- Clamps the outer rings of a bearing pair into its housing, at the top of a focus slide's ball screw.
- Datum: the upper face of the rings, on the screw's axis. The outer ring is 32 mm in diameter, and the housing's face lies up to 0.6 mm below it.
- The housing has four M4 threads in a 30 mm square. Its top reaches 21 mm in front of the axis and 22 mm to each side.
- A lock nut turns with the screw inside the cap. Its collar is 16 mm in diameter; at 11 mm above the datum its hexagon begins, and a spanner must pass there over everything below.
- Load: the screw can push the rings upward with 4.3 kN.
- Clean room, 20 °C. Yearly need: 24.

The cap has to hold 4.3 kN and still stay low enough for a spanner. I mill it from 6061-T6 and face both sides, because it must press evenly on the rings.

Thickness is the main choice. Across the bore, two strips with 14 mm of width in all carry the bending: 2,150 N x 5.45 mm / 84 mm³ = 140 MPa at 6 mm, from the load alone. At 4 mm it would be 314 MPa, beyond the alloy's yield of about 275. With the 4 mm screw heads on top the height is 10 mm, which leaves 1 mm under the spanner.

The 28 mm bore leaves a rim 2 mm wide on the outer ring and keeps 6 mm clear of the turning collar.

The outline is 42 mm square, so it stays within the housing's top. Each of the four screws takes about 1.1 kN, so its preload must be higher than that. The preload bends the cap too, because the cap bears on the rings and not on the housing. At 1.5 kN a screw, 6 kN in all, the stress is 3,000 N x 5.45 mm / 84 mm³ = 195 MPa, which the alloy stands. At the usual torque an M4 screw pulls with 3 kN or more; that would make 390 MPa and bend the cap for good. So oil the screws and tighten them evenly to 1 N m, no more.

The model, in FreeCAD:

```python
"""Bearing cap."""

import FreeCAD as App
import Part
from FreeCAD import Vector

UP = Vector(0, 0, 1)
MIDDLE = [(0, 0)]


def square(half):
    return [(u, v) for u in (-half, half) for v in (-half, half)]


def rounded(u, v, height, radius):
    plate = Part.makeBox(u, v, height, Vector(-u / 2, -v / 2, 0))
    corners = [e for e in plate.Edges if abs(e.CenterOfMass.z - height / 2) < 1e-6]
    return plate.makeFillet(radius, corners)


CLEARANCE = {3: 3.4, 4: 4.5, 5: 5.5, 6: 6.6, 8: 9, 10: 11, 12: 13.5, 16: 17.5}
UPPER_BEARING = (12, 32, 20)
CAP_SCREWS = square(15)
CAP_T = 6


def drill(shape, places, diameter, depth):
    holes = [Part.makeCylinder(diameter / 2, depth, Vector(x, y, CAP_T), -UP) for x, y in places]
    return shape.cut(holes)


part = rounded(42, 42, CAP_T, 3)
part = drill(part, MIDDLE, UPPER_BEARING[1] - 4, CAP_T)
part = drill(part, CAP_SCREWS, CLEARANCE[4], CAP_T)

result = part
Part.show(result)
```
